Front half of a reversible cabinet fan: it guides air to the wheel and carries the 230 V terminal. Datum: fan axis and outer face, z toward the motor.

- Frame: four studs on a 180 mm circle, heads 7.4 x 4 mm, with undersides 2.7 mm off the frame's seat, necks 3.6 mm; 7° twist, locked at 33.5° and every 90°, with the diagonals at 45°. A lip, radius 80 to 81.5, stands 1.5 mm proud. The motor half mounts on the same studs.
- Wheel: 154 mm across; its collar, inner radius 65.5, starts at z = 11. Keep fingers out.
- Motor half: joins at z = 35.5, with 3.5 mm tapping screws in 8.3 mm sockets, 1.5 mm deep, at radius 103, on the diagonals. Its conduit for the motor cable meets this half's at radius 86 and -49°, with the terminal's diagonal at -45°.
- On one diagonal, above a floor at z = 2.5: terminal, 13.4 x 22.4 mm, centred at 126.5 mm, held 13 mm up; clamp bar at 138 mm, 28 mm up, screws 14.6 mm apart, for 6 to 8.4 mm cord; a 4.5 mm motor cable. A cover shuts in the live parts: 110 to 151 mm out, 27 mm wide, its outer corners cut at 45° to leave a 7.6 mm nose. Two snap tabs on these slants catch under the floor, and a 2.9 mm tapping screw holds it at 119 mm, 17 mm to the motor cable's side, 9 mm up.
- Everything passes a 224 mm square. V0.
- 100,000 a year.

Because it holds live contacts and takes screws, I use a stiff V0 resin, PA6-GF30, in an open-and-shut mould.

The nozzle has a 62 mm throat radius and a 6 mm bell mouth. Its end, 64 mm in outer radius, reaches to z = 14, inside the wheel's collar by 3 mm, with a gap of 1.3 mm at the narrowest. Guard rings at 7 mm pitch keep every gap below 9 mm.

Keyholes in the flange, 9 mm wide at the entry, take the studs. Either half meets them with its outer face, so the motor half can use the same pattern. Ramps of 0.25 mm draw it tight under the stud heads.

An ear on the diagonal uses the corner that a round fan leaves free. Two hooks hold the terminal, and three 3 mm pedestals lift its contacts off the floor. The cord's saddle stands 23 mm up, which leaves 5 mm under the clamp bar. A slotted wall grips the motor cable. Windows under the hooks let the mould form their barbs without slides.

The part in build123d (millimetres):

```python
"""Inlet housing."""

from math import radians, tan
from build123d import *

DEPTH = 107
WALL, PLATE, PLAY = 2, 2.5, 0.2
DRAFT, RIB_DRAFT = 1, 0.6
SEAT_Z = -36
FAN_L = DEPTH + SEAT_Z
FAN_EDGE = [(92, 33), (86, 48), (86, 74)]  # half a side of the flange
BORE_R, LIP, THROAT_R, BELL_R, NOZZLE_L, GUARD_PITCH = 80, 1.5, 62, 6, 14, 7
KEY_R, KEY_ANGLES, KEY_D, TWIST = 90, (30, 60), 9, 7  # bayonet keyholes
STUD_W = 4
NECK = 3.6
HEAD = 7.4
RAMP = PLAY + 0.05
POST_R = 103
POST_D = 8
POST_CORE = 24
SPIGOT = 1.5
CHANNEL_Z = 6.4
LEAD_R = 86
CONDUIT = (6.2, 4.8)
CONDUIT_T = 1.9
CABLE_D = 4.5
PINCH = 3.8
LEAD_ANGLE = -49
WAY = Rot(0, 0, LEAD_ANGLE)
BOX_IN = 110
BOX_OUT = 151
BOX_W = 27
BOX_NOSE = 7.6
BOX_R = 2.5
TAB_W = 3.8
TAB_T, TAB_BARB, KERB_H, COVER_SCREW = 3, 0.9, 4, (119, -17, 9)
GRIP_X = BOX_IN - 3.5
GRIP_Y = -7.5
GRIP_H = 17
FENDER_H = 22
TERMINAL_X = 126.5
TERMINAL_L = 13.4
POLE = 7.5
HOOK_X, HOOK_W, HOOK_H = TERMINAL_L / 2 + 1.1, 3, 13
CONTACT_W = 4.5
CONTACT_Z = 3
CLAMP_X = 138
CLAMP_SPAN = 14.6
CLAMP_Z = 28
SADDLE_H = 23
CORD_D = 8.4
BOSS_D = 6.2
CLAMP_SCREWS, PILOT_L = [(CLAMP_X, s * CLAMP_SPAN / 2, CLAMP_Z) for s in (1, -1)], 11.5
CORNER = Rot(0, 0, -45) * Pos(0, 0, PLATE)
TERMINAL = Pos(TERMINAL_X, 0) * Rot(0, 0, 180)
HOOKS = [Pos(0, -POLE / 2), Rot(0, 0, 180)]
CHAMFER = (BOX_W - BOX_NOSE) / 2
TABS = [Pos(BOX_OUT - CHAMFER / 2, s * (BOX_W - CHAMFER) / 2) * Rot(0, 0, s * 45) for s in (1, -1)]
ON_FLOOR, HANGING = (Align.CENTER, Align.CENTER, Align.MIN), (Align.CENTER, Align.CENTER, Align.MAX)
FROM_FOOT, FROM_LEFT = (Align.CENTER, Align.MIN), (Align.MIN, Align.CENTER)


def level(z):
    return Plane.XY.offset(z)


def lean(height, angle=DRAFT):
    return height * tan(radians(angle))


def upstand(x0, x1, y, width, height):
    """A drafted block on z = 0."""
    with BuildPart() as block:
        with BuildSketch():
            with Locations((x0, y)):
                Rectangle(x1 - x0, width, align=FROM_LEFT)
        extrude(amount=height, taper=RIB_DRAFT)
    return block.part


def guard(radii, spokes, reach, height, spoke_height, start):
    """Rings and spokes, widest on z = 0."""
    with BuildPart() as bars:
        with BuildSketch(Plane.XZ):
            with Locations([(r, 0) for r in radii]):
                Trapezoid(1.7, height, 88, align=FROM_FOOT)
        revolve(axis=Axis.Z)
        with BuildSketch():
            with PolarLocations(reach[0], spokes, start):
                Rectangle(reach[1] - reach[0], 2.4, align=FROM_LEFT)
        extrude(amount=spoke_height, taper=DRAFT)
    return bars.part


def housing_half(way, reach):
    """Barrel and bayonet flange: the same on both housings, so that the fan mounts either way round."""
    with BuildPart() as ramp:  # draws the flange tight under a stud's head
        with BuildSketch(Plane.YZ):
            Polygon((-STUD_W - 3, PLATE), (STUD_W - 1, PLATE), (STUD_W - 1, PLATE + RAMP), (-STUD_W / 2, PLATE + RAMP), align=None)
        extrude(amount=HEAD / 2 + 0.5, both=True)
    with BuildPart() as half:
        with BuildSketch():
            with PolarLocations(0, 4):
                Polygon((0, 0), *[(x, -y) for x, y in FAN_EDGE[::-1]], *FAN_EDGE, FAN_EDGE[-1][::-1], align=None)
            fillet(vertices(), 4)
            Circle(BORE_R + 1, mode=Mode.SUBTRACT)
        extrude(amount=PLATE)
        for angle in KEY_ANGLES:
            with PolarLocations(KEY_R, 4, angle + TWIST / 2):
                add(ramp)
            with BuildSketch():
                with PolarLocations(KEY_R, 4, angle - TWIST / 2):
                    Circle(KEY_D / 2)
                with PolarLocations(KEY_R, 4, angle + TWIST / 2):
                    Polygon((-NECK / 2 - 0.8, -9), (NECK / 2 + 0.1, -9), (NECK / 2 + PLAY, STUD_W / 2), (-NECK / 2 - PLAY, STUD_W / 2), align=None)
            extrude(amount=2 * PLATE, mode=Mode.SUBTRACT)
        with BuildSketch(Plane.XZ):
            with Locations((BORE_R, 0)):
                Trapezoid(2.7, FAN_L / 2, 90 - RIB_DRAFT, align=Align.MIN)
                Polygon((1, PLATE), (4, PLATE), (1, PLATE + 3), align=None)
        revolve(axis=Axis.Z)
        # ribs between flange and barrel
        with BuildSketch(level(PLATE)):
            for angle, length in ((-20, 14), (0, 9), (20, 14)):
                with PolarLocations(BORE_R + 1.5, 4, angle):
                    Rectangle(length, 1.8, align=FROM_LEFT)
        extrude(amount=6, taper=DRAFT)
        # conduit along the barrel for the motor's cable; a hollow that reaches through its outer wall makes it a trough
        conduit = Plane(way * Pos(LEAD_R, 0, PLATE))
        with BuildSketch(conduit):
            RectangleRounded(*(size + 2 * CONDUIT_T for size in CONDUIT), 1.2)
        extrude(amount=FAN_L / 2 - PLATE, taper=RIB_DRAFT)
        with BuildSketch(conduit):
            with Locations((-CONDUIT[0] / 2, 0)):
                Rectangle(reach, CONDUIT[1], align=FROM_LEFT)
        extrude(amount=FAN_L / 2, taper=-RIB_DRAFT, mode=Mode.SUBTRACT)
    return half.part


def lip_groove():
    with BuildPart() as groove:  # takes the frame's lip
        with BuildSketch():
            Circle(BORE_R + LIP + PLAY)
            Circle(BORE_R - PLAY, mode=Mode.SUBTRACT)
        extrude(amount=LIP + PLAY)
    return groove.part


def hook_windows():
    """The steel that forms the barbs of the terminal's hooks comes through these, outside its pockets."""
    with BuildPart() as windows:
        with BuildSketch(Plane(CORNER * TERMINAL * Pos(0, 0, HOOK_H + 0.1))):
            with Locations(HOOKS), Locations((HOOK_X - 0.85, 0)):
                Rectangle(1.7, HOOK_W + 0.6)
        extrude(amount=-HOOK_H - PLATE - 1, taper=-RIB_DRAFT)
    return windows.part


def pinch_slot():
    """A slot that grips the sheath of the motor's cable; its flared mouth is at the origin."""
    with BuildSketch() as slot:
        Trapezoid(PINCH + 0.1, CHANNEL_Z, 90 - DRAFT, align=FROM_FOOT)
        Rectangle(CABLE_D, CABLE_D, rotation=45)
    return slot.sketch


def box_outline(grow):
    with BuildSketch() as outline:
        with Locations((BOX_IN, 0)):
            Rectangle(BOX_OUT - BOX_IN, BOX_W, align=FROM_LEFT)
        chamfer(vertices().group_by(Axis.X)[-1], CHAMFER)
        if grow:
            offset(amount=grow, kind=Kind.INTERSECTION)
        fillet(vertices(), BOX_R + grow)
    return outline.sketch


with BuildPart() as ear:  # carries the terminal
    # a wall shuts the cover's notch under the cord
    extrude(box_outline(0), SADDLE_H, taper=RIB_DRAFT)
    add(upstand(BOX_OUT - 2.2, BOX_OUT + 1, 0, CORD_D + PLAY, SADDLE_H), mode=Mode.INTERSECT)
    with BuildSketch():
        add(box_outline(WALL))
        with Locations((KEY_R + 6, 0)):
            Rectangle(BOX_W, BOX_W + 2 * WALL, align=FROM_LEFT)
        with Locations(COVER_SCREW[:2]):
            Circle(BOSS_D / 2 + 0.5)
        with Locations(TABS), Locations((0.1, 0)):
            Rectangle(TAB_T + TAB_BARB + 0.1, TAB_W + 2 * PLAY, align=(Align.MAX, Align.CENTER), mode=Mode.SUBTRACT)
    extrude(amount=-PLATE)
    # a kerb locates the cover and stiffens the ear
    add([upstand(KEY_R + 6, CLAMP_X + 2, s * (BOX_W + WALL + PLAY) / 2, WALL - PLAY, KERB_H) for s in (1, -1)])
    add(upstand(GRIP_X, BOX_IN - PLAY, 0, BOX_W + WALL, KERB_H))
    # a wall shuts the cover's other notch; it grips the motor's cable, and the cover keeps that down in the slot
    add(upstand(GRIP_X, BOX_IN - PLAY, -BOX_W / 4, BOX_W / 2, GRIP_H))
    with BuildSketch(Plane.YZ.offset(GRIP_X)):
        add(Pos(GRIP_Y, GRIP_H) * Rot(0, 0, 180) * pinch_slot())
    extrude(amount=BOX_IN - GRIP_X, mode=Mode.SUBTRACT)
    # a fender carries the trough on past the post, so that the hand that twists the fan can't catch the motor's cable
    add(Rot(0, 0, 45) * WAY * upstand(LEAD_R, GRIP_X + 2, -(CONDUIT[1] + CONDUIT_T) / 2, CONDUIT_T, FENDER_H))
    # two hooks, each with a ramp on top
    for hook in HOOKS:
        with BuildSketch(Plane(TERMINAL * hook * Pos(HOOK_X - 0.8, 0))):
            Rectangle(2.4, HOOK_W, align=FROM_LEFT)
        extrude(amount=HOOK_H + 2.4, taper=RIB_DRAFT)
        chamfer(edges().sort_by_distance((TERMINAL * hook * Pos(HOOK_X - 0.8, 0, HOOK_H + 2.4)).position)[0], 1.3)
    # three pedestals key the terminal and hold its contacts off the ear
    with Locations((TERMINAL_X + 2.5, 0)), GridLocations(0, POLE, 1, 3):
        Box(WALL, CONTACT_W + PLAY, CONTACT_Z, align=ON_FLOOR)
    # cord clamp: its saddle lies above the terminal, so that the cores arch over into their entries
    add([upstand(CLAMP_X - 1.1, CLAMP_X + 1.1, 0, CLAMP_SPAN, SADDLE_H), upstand(CLAMP_X, BOX_OUT - 1, 0, WALL, SADDLE_H - 1)])
    # bosses for 2.9 mm tapping screws; the clamp's two are cored from below
    for x, y, z in (*CLAMP_SCREWS, COVER_SCREW):
        with Locations((x, y, z)):
            Cone(BOSS_D / 2 + lean(z, RIB_DRAFT), BOSS_D / 2, z, align=HANGING)
            Cone(1.1, 1.2, PILOT_L, align=HANGING, mode=Mode.SUBTRACT)
    with Locations(CLAMP_SCREWS), Locations((0, 0, -PILOT_L)):
        Cone(1.8, 1.5, CLAMP_Z + PLATE - PILOT_L, align=HANGING, mode=Mode.SUBTRACT)
with BuildPart() as housing:
    add([housing_half(WAY, CONDUIT[0] + WALL), CORNER * ear.part])
    add(hook_windows(), mode=Mode.SUBTRACT)
    # inlet nozzle and finger guard
    with BuildSketch(Plane.XZ):
        with BuildLine():
            mouth = THROAT_R + BELL_R
            Polyline((mouth, PLATE), (BORE_R - 2.5, PLATE), (BORE_R + 1.5, PLATE + 4), (BORE_R + 1.5, 0), (mouth, 0))
            RadiusArc((mouth, 0), (THROAT_R, BELL_R), BELL_R)
            Polyline((THROAT_R, BELL_R), (THROAT_R + 0.2, NOZZLE_L), (THROAT_R + WALL, NOZZLE_L), (THROAT_R + PLATE, BELL_R))
            RadiusArc((mouth, PLATE), (THROAT_R + PLATE, BELL_R), BELL_R - PLATE)
        make_face()
    revolve(axis=Axis.Z)
    add(Pos(0, 0, BELL_R) * Rot(180, 0, 0) * guard(range(5, THROAT_R - 4, GUARD_PITCH), 8, (5, THROAT_R + 2), 3, 3, 22.5))
    add(lip_groove(), mode=Mode.SUBTRACT)
    # cored screw posts
    with BuildSketch(level(FAN_L / 2 + SPIGOT)):
        with PolarLocations(POST_R, 4, 45):
            Circle(POST_D / 2)
    extrude(amount=PLATE - FAN_L / 2 - SPIGOT, taper=-DRAFT)
    with BuildSketch():
        with PolarLocations(POST_R, 4, 45):
            Circle(2.8)
    extrude(amount=POST_CORE, taper=DRAFT, mode=Mode.SUBTRACT)
    with Locations((0, 0, POST_CORE)), PolarLocations(POST_R, 4, 45):  # pilots for 3.5 mm tapping screws
        Cone(1.3, 1.45, FAN_L / 2 + SPIGOT - POST_CORE, align=ON_FLOOR, mode=Mode.SUBTRACT)

result = housing.part
```
